The turning half of a greased three-way stopcock is needed, 1,000 a year. The datum is on its axis, in the plane of the ports; z points to the user.

- **Seat:** glass, 15 mm across at z = 15, narrowing 1:10 on the diameter toward -z, ground from z = -12 to 14.5. The barrel's end faces are at z = ±15.
- **Ports:** three of 2.5 mm at z = 0, at 50°, -40° and 230°. The plug must join any two of them, or none.
- **Retainer, behind the barrel:** a 2 mm washer and a spring, both with 10.5 mm holes, then a nut. The nut's face must stop at z = -23 on a 45° seat, 10 mm across at its mouth. Its thread is round, 8.5 mm, pitch 1.59. The spring then pulls with 14 N.
- **Hand:** up to 200 N mm to turn; the user must see which ports are joined.
- **Environment:** vacuum, solvents, autoclave at 121 °C.

Joining any two of three ports in a T takes a T bore: one through hole and one branch, both 2.5 mm. With every hole turned 45° from its nearest port, 2.8 mm of land remains.

Borosilicate glass 3.3 matches the seat. The body is tooled from rod with the thread rolled hot, and handle and pip are fused on. After annealing, the bore is diamond-drilled and the cone is ground, then lapped into its barrel.

With its edges rounded, the cone runs from about z = 16 to -12.8, past the seat at both ends, so it wears no ridge. Behind it a 10 mm shank centres washer and spring, and its 45° shoulder stops the nut. After an undercut come 5 mm of thread, about three turns.

The handle is a 39 mm spindle along the through hole; 200 N mm takes about 5 N at each end. A 3 mm pip on the stem marks the branch, since the handle alone looks the same after half a turn.

CAD program (build123d, mm):

```python
"""Plug."""

from math import cos, radians, sin
from build123d import *

TAPER = 1 / 10
SEAT_D = 15
BARREL_L = 30
PASSAGE = 2.5
HANDLE_L, HANDLE_D, HANDLE_END_D, HANDLE_SLOPE = 39, 10.5, 6.4, 14
HANDLE_Z, CONE_PROUD, CONE_SUNK, STEP_R, STEM_D, STEM_BLEND = 27, 2, 2, 0.6, 8.5, 1.5
PIP_D, PIP_Z, PIP_L, PIP_R, PIP_BLEND = 3, 19, 6.5, 1, 0.5  # marks the side of the T bore's branch
SHANK_D, SHANK_RUN, TAIL_L, UNDERCUT_D = 10, 1, 7.5, 6.7  # rounded, the undercut is level with the thread's root
TAIL_D = 8.5
WASHER_T = 2
SPRING_L = 6
FRONT, BACK = BARREL_L / 2, -BARREL_L / 2
CONE_FRONT, CONE_BACK = FRONT + CONE_PROUD, BACK + CONE_SUNK
WASHER_Z = BACK - WASHER_T
NUT_Z = WASHER_Z - SPRING_L
TAIL_END = NUT_Z - TAIL_L


def seat_r(z):
    return (SEAT_D + TAPER * (z - FRONT)) / 2


def turn(profile, plane=Plane.XY, mode=Mode.ADD):
    """Revolves a profile about the plane's normal: (r, z) is a corner, (r, z, R) a rounded one, (r, z, rm, zm) an arc through (rm, zm)."""
    points = [(0, profile[0][1]), *profile, (0, profile[-1][1]), (0, profile[0][1])]
    with BuildSketch(Plane(plane.origin, x_dir=plane.x_dir, z_dir=-plane.y_dir), mode=Mode.PRIVATE) as half:
        with BuildLine():
            for a, b in zip(points, points[1:]):
                if len(b) == 4:
                    ThreePointArc(a[:2], b[2:], b[:2])
                elif a[:2] != b[:2]:
                    Line(a[:2], b[:2])
        make_face()
        for r, z, radius in (p for p in profile if len(p) == 3):
            fillet(half.vertices().sort_by_distance((r, z, 0))[0], radius)
    revolve(half.sketch, Axis(plane.origin, plane.z_dir), mode=mode)


def roots(part, select=Select.ALL):
    """The edges in which a branch meets a round body."""
    return part.edges(select).filter_by(GeomType.BSPLINE)


HANDLE = Plane((0, 0, HANDLE_Z), x_dir=(0, 0, 1), z_dir=(1, 0, 0))
PIP = Plane((0, 0, PIP_Z), x_dir=(0, 0, 1), z_dir=(0, -1, 0))
PIP_OUTER = [(PIP_D / 2, 0), (PIP_D / 2, PIP_L, PIP_R), (0, PIP_L)]
UNDERCUT_Z = NUT_Z - (SHANK_D - UNDERCUT_D) / 2
THREAD_END = UNDERCUT_Z - (TAIL_D - UNDERCUT_D) / 2


def plug_profile(stock=0):
    return [(0, TAIL_END), (TAIL_D / 2, TAIL_END, STEP_R), (TAIL_D / 2, THREAD_END, STEP_R), (UNDERCUT_D / 2, UNDERCUT_Z, STEP_R),
            (SHANK_D / 2, NUT_Z, STEP_R), (SHANK_D / 2, CONE_BACK - SHANK_RUN, STEM_BLEND),
            (seat_r(CONE_BACK) + stock, CONE_BACK, STEP_R), (seat_r(CONE_FRONT) + stock, CONE_FRONT, STEM_BLEND),
            (STEM_D / 2, CONE_FRONT + CONE_PROUD, STEM_BLEND), (STEM_D / 2, HANDLE_Z), (0, HANDLE_Z)]


def handle_profile():
    r = HANDLE_END_D / 2
    (side, end), (dome_r, dome_z) = [(r * cos(radians(a)), HANDLE_L / 2 - r + r * sin(radians(a))) for a in (HANDLE_SLOPE, 45)]
    return [(0, -HANDLE_L / 2), (side, -end, dome_r, -dome_z), (side, end, HANDLE_D / 2, 0), (0, HANDLE_L / 2, dome_r, dome_z)]


with BuildPart() as plug:
    turn(plug_profile())
    turn(handle_profile(), HANDLE)
    fillet(roots(plug), STEM_BLEND)
    turn(PIP_OUTER, PIP)
    fillet(roots(plug, Select.NEW), PIP_BLEND)
    # T bore, its through hole along the handle and its branch on the pip's side
    with BuildSketch(Plane.YZ):
        Circle(PASSAGE / 2)
    extrude(amount=SEAT_D, both=True, mode=Mode.SUBTRACT)
    with BuildSketch(Plane.XZ):
        Circle(PASSAGE / 2)
    extrude(amount=SEAT_D, mode=Mode.SUBTRACT)

result = plug.part
```
